This is the hand lever and body of a folding corkscrew, used wet, 300,000 a year, within 135 mm length and 14 mm thickness. From the Ø2.8 fulcrum pin it turns on (x to the tail, y to the open side), it holds two fixed Ø2.8 pins, each with a Ø2.2 tenon riveted over in the −z wall, at (21, 3.8) and (9.6, −1.4), flush because cheeks 7.2 mm apart swing past, and friction washers of Ø9.5 need its faces 5.1 mm apart round the fulcrum pin. A bridge between the cheeks shuts on it at (23, 9.3), and a crown cap needs room in its open side from x = 5 to 22. Inside go a Ø3.5 worm shank on the first pin, its 8 mm coil at x = 42 to 83, a 1.8 mm blade entering from the back up to x = 30, and a leaf spring that presses on the back at (55, −9.8) and whose 4.8 mm wide end must be held lengthwise at (−1.4, 4.1); the worm pulls 450 N while the hand lifts 97 N at x = 99.5.

Hand and worm bend the lever hardest just behind the worm's pin, in a head that must stay under 7.2 mm wide. I use one channel of 1.5 mm 16MnCr5, blanked, formed, trimmed, pierced through both walls, countersunk, case-hardened and painted. Two walls about 9.3 mm deep see 97 × 72 / 43 = 160 MPa, and more at the step and the back notch, so both are rounded and the steel is hardened.

Width follows the contents. The grip is 12.5 mm outside and 9.5 mm inside, for the coil. The head is 6.65 mm, leaving 3.65 mm to guide the shank. The lips close to a 2.1 mm slot for the blade, and a dish round the fulcrum pin brings the faces to 5.1 mm for the washers. Countersinks sink both pins' ends. Open notches in the walls hold the spring's end lengthwise but let it lift. Scallops along the open side give the fingers a grip.

The part in FreeCAD (millimetres):

```python
"""Handle."""

import FreeCAD as App
import Part
from FreeCAD import Vector
from math import acos, cos, degrees, radians, sin, tan

WORM_AT, WORM_TILT = (21, 3.8), -5.5
SNUG_D = 2.9
HOLE_D = 3
TENON_HOLE_D = 2.3
SUNK_D, SUNK_TAIL_D = 3.9, 3.3  # one flush rivet carries the worm
STOP_AT = (9.6, -1.4)  # the knife shuts on the other, which keeps its nick in reach
END_PLAY = 0.15
SHANK_D = 3.5
HEEL = 3
HEEL_W = 5.5
HEEL_R = 0.25
HANDLE_T, KNIFE_T = 1.5, 1.8
HEAD_GAP, LIP_GAP = SHANK_D + END_PLAY, KNIFE_T + 2 * END_PLAY  # the walls guide the worm's shank and the knife
GRIP_W, HEAD_W, LIP_W = 12.5, HEAD_GAP + 2 * HANDLE_T, LIP_GAP + 2 * HANDLE_T  # over the grip, the head and the lips of the knife's slot
BACK_R, BACK_CROWN = 3, (55.5, -11.3)
BACK_FRONT, BACK_HOLLOW, BACK_HEEL = (275, 14), (200, 8.8), (34, 44)  # arcs of the back: radius, angle
STEP_X, STEP_RADII = 29, (2.5, 3.5)  # from the head out to the grip, well rounded to carry the pull
SWELL_Y, SWELL_RADII = -6, (1.5, 3)  # from the lips out to the head
DISH_R = 5  # round the main rivet each wall is dished in to the knife's tang, and seats a wave washer
TAIL_X, TAIL_R = 114.5, 4.5
FORM_X, FORM_Y = (-10, 119), 12  # the channel before it is trimmed
HANDLE_OUTLINE = [
    (31, -17, 0), (33.1, -10.7, 2),  # relief notch between back and lips, rounded to carry the pull
    (18.5, -6.2, 38), (0.5, -9.4, 9), (-6.7, -3.6, 6.5),  # lips and nose
    (-6.7, 3, 4), (-3.6, 6.3, 1), (5.1, 6.6, 0.8), (5.4, 3.4, 3), (9.3, 0.2, 4),  # room for a crown cap
    (22.3, 9.2, 0.6), (23.9, 9.3, 0.6), (25, 0, 4),  # lug for the worm, on which the fulcrum shuts
    (44.4, 0.6, 40), (56.4, -5.2, 2), (62.2, -2.6, 12), (87.8, -11.2, 15),  # finger scallops
    (95.3, -5.6, 2.5), (101, -7.4, 9), (108.3, -4.8, 10), (116, -4.1, 0), (116, -17, 0)]
LEAF_T = 1.2
LEAF_TILT = -11.5
LEAF_NOSE = -3.4
EAR_L = 2.4
SEAT_L = 2.8
SEAT_DROP = 0.8
HEEL_LEAN = radians(WORM_TILT - LEAF_TILT)
HEEL_REACH = (HEEL_W / 2 - HEEL_R) * cos(HEEL_LEAN) + (HEEL - HEEL_R) * sin(HEEL_LEAN) + HEEL_R
WORM_RISE = WORM_AT[1] * cos(radians(LEAF_TILT)) - WORM_AT[0] * sin(radians(LEAF_TILT))  # square to the leaf
TANG_R = WORM_RISE - HEEL_REACH - LEAF_T  # the leaf runs over the tang and under the worm's heel

XY = App.Rotation()
XZ = App.Rotation(Vector(1, 0, 0), 90)
YZ = App.Rotation(Vector(1, 1, 1), 120)


def outline(corners):
    """The face within a list of corners, of which the first is sharp."""
    points = [Vector(x, y, 0) for x, y, _ in corners]
    edges = []
    here = points[0]
    for corner, before, at, after in zip(corners[1:], points, points[1:], points[2:] + points[:1]):
        radius = corner[2]
        back, ahead = (before - at).normalize(), (after - at).normalize()
        half = back.getAngle(ahead) / 2
        reach = radius / tan(half)
        start, end = at + back * reach, at + ahead * reach
        edges.append(Part.LineSegment(here, start).toShape())
        if radius:
            middle = at + (back + ahead).normalize() * (radius / sin(half) - radius)
            edges.append(Part.Arc(start, middle, end).toShape())
        here = end
    edges.append(Part.LineSegment(here, points[0]).toShape())
    return Part.Face(Part.Wire(edges))


def arc(start, heading, radius, turn):
    """The middle and the end of an arc, from its heading at the start and its turn in degrees."""
    def point(part):
        chord = 2 * radius * sin(radians(abs(turn) * part / 2))
        way = radians(heading + turn * part / 2)
        return start[0] + chord * cos(way), start[1] + chord * sin(way)
    return point(0.5), point(1)


def joggle(start, rise, radii, inset):
    """Points of two arcs that step a sheet out by rise, drawn inset below its outer face."""
    angle = degrees(acos(1 - rise / sum(radii)))
    foot = (start[0], start[1] - inset)
    hollow = arc(foot, 0, radii[0] + inset, angle)
    crest = arc(hollow[1], angle, radii[1] - inset, -angle)
    return [foot, *hollow, *crest]


def profile(origin, rotation, arcs, corners):
    """The face within a run of arcs, given by their ends and middles, and straight lines round the corners."""
    frame = App.Placement(origin, rotation)
    arcs = [frame.multVec(Vector(x, y, 0)) for x, y in arcs]
    corners = [frame.multVec(Vector(x, y, 0)) for x, y in corners]
    edges = [Part.Arc(*arcs[i:i + 3]).toShape() for i in range(0, len(arcs) - 1, 2)]
    lines = Part.makePolygon([arcs[-1], *corners, arcs[0]])
    return Part.Face(Part.Wire(edges + lines.Edges))


def edges_along(solid, axis):
    """The straight edges of a box that run along an axis."""
    return [e for e in solid.Edges if abs(e.tangentAt(e.FirstParameter).dot(axis)) > 0.99]


def handle_form(inset):
    """The untrimmed handle as a full body: its outside at inset 0, its inside at one thickness."""
    lip, head, grip = (w / 2 - inset for w in (LIP_W, HEAD_W, GRIP_W))

    crown = (BACK_CROWN[0], BACK_CROWN[1] + inset)
    front = arc(crown, 180, BACK_FRONT[0] + inset, BACK_FRONT[1])
    hollow = arc(crown, 0, BACK_HOLLOW[0] + inset, -BACK_HOLLOW[1])
    heel = arc(hollow[1], -BACK_HOLLOW[1], BACK_HEEL[0] - inset, BACK_HEEL[1])
    rise = radians(BACK_HEEL[1] - BACK_HOLLOW[1])
    tail = (heel[1][0] + FORM_Y * cos(rise), heel[1][1] + FORM_Y * sin(rise))
    form = profile(
        Vector(0, 0, -GRIP_W), XY,
        [front[1], front[0], crown, *hollow, *heel],
        [tail, (tail[0], FORM_Y), (front[1][0], FORM_Y)],
    ).extrude(Vector(0, 0, 2 * GRIP_W))
    step = profile(
        Vector(0, 2 * FORM_Y, 0), XZ,
        joggle((STEP_X, LIP_W / 2), grip - lip, STEP_RADII, inset),
        [(FORM_X[1], grip), (FORM_X[1], -grip), (FORM_X[0], -grip), (FORM_X[0], lip)],
    ).extrude(Vector(0, -4 * FORM_Y, 0))
    upper_half = Part.makeBox(
        3 * FORM_X[1], 4 * FORM_Y, GRIP_W, Vector(-1.5 * FORM_X[1], -2 * FORM_Y, 0))
    form = form.common(step)
    back_edges = [
        e for e in form.Edges
        if all(v.Z > lip / 2 and v.Y < FORM_Y / 2 for v in e.Vertexes)]
    form = form.makeFillet(BACK_R - inset, back_edges).common(upper_half)

    swell = profile(
        Vector(FORM_X[0], 0, 0), YZ,
        joggle((SWELL_Y, LIP_W / 2), head - lip, SWELL_RADII, inset),
        [(FORM_Y, head), (FORM_Y, 0), (SWELL_Y, 0)],
    ).extrude(Vector(BACK_CROWN[0], 0, 0))
    section = profile(
        Vector(0, 0, 0), XZ,
        joggle((DISH_R, LIP_W / 2), head - lip, SWELL_RADII, inset),
        [(0, GRIP_W), (0, 0), (DISH_R, 0)],
    )
    channel = section.extrude(Vector(0, -FORM_Y, 0))
    dish = section.revolve(Vector(0, 0, 0), Vector(0, 0, 1), 180)
    swell = swell.cut(dish).cut(channel).cut(channel.mirror(Vector(0, 0, 0), Vector(1, 0, 0)))

    half = form.fuse(swell)
    return half.fuse(half.mirror(Vector(0, 0, 0), Vector(0, 0, 1))).removeSplitter()


# seats of the leaf's ears
seats = Part.makeBox(
    SEAT_L, FORM_Y, 2 * GRIP_W,
    Vector(LEAF_NOSE + EAR_L - SEAT_L, TANG_R - SEAT_DROP, -GRIP_W))
seats = seats.makeFillet(0.5, edges_along(seats, Vector(0, 0, 1)))
seats = seats.rotated(Vector(0, 0, 0), Vector(0, 0, 1), LEAF_TILT)

tail_round = Part.makeBox(
    2 * TAIL_X, 4 * FORM_Y, GRIP_W + 1,
    Vector(-TAIL_X, -2 * FORM_Y, -(GRIP_W + 1) / 2))
tail_round = tail_round.makeFillet(TAIL_R, edges_along(tail_round, Vector(0, 1, 0)))

trim = outline(HANDLE_OUTLINE).translated(Vector(0, 0, -GRIP_W)).extrude(Vector(0, 0, 2 * GRIP_W))

handle = handle_form(0).cut(handle_form(HANDLE_T))
handle = handle.common(trim.cut(seats)).common(tail_round)
handle = handle.cut(Part.makeCylinder(HOLE_D / 2, 2 * GRIP_W, Vector(0, 0, -GRIP_W)))
for side, hole, sunk in ((1, SNUG_D, SUNK_D), (-1, TENON_HOLE_D, SUNK_TAIL_D)):
    inward = Vector(0, 0, -side)
    for x, y in (WORM_AT, STOP_AT):
        wall = Vector(x, y, side * HEAD_W / 2)
        handle = handle.cut(Part.makeCylinder(hole / 2, HEAD_W / 2, wall, inward))
        handle = handle.cut(Part.makeCone(sunk / 2, 0, sunk / 2, wall, inward))

result = handle
Part.show(result)
```
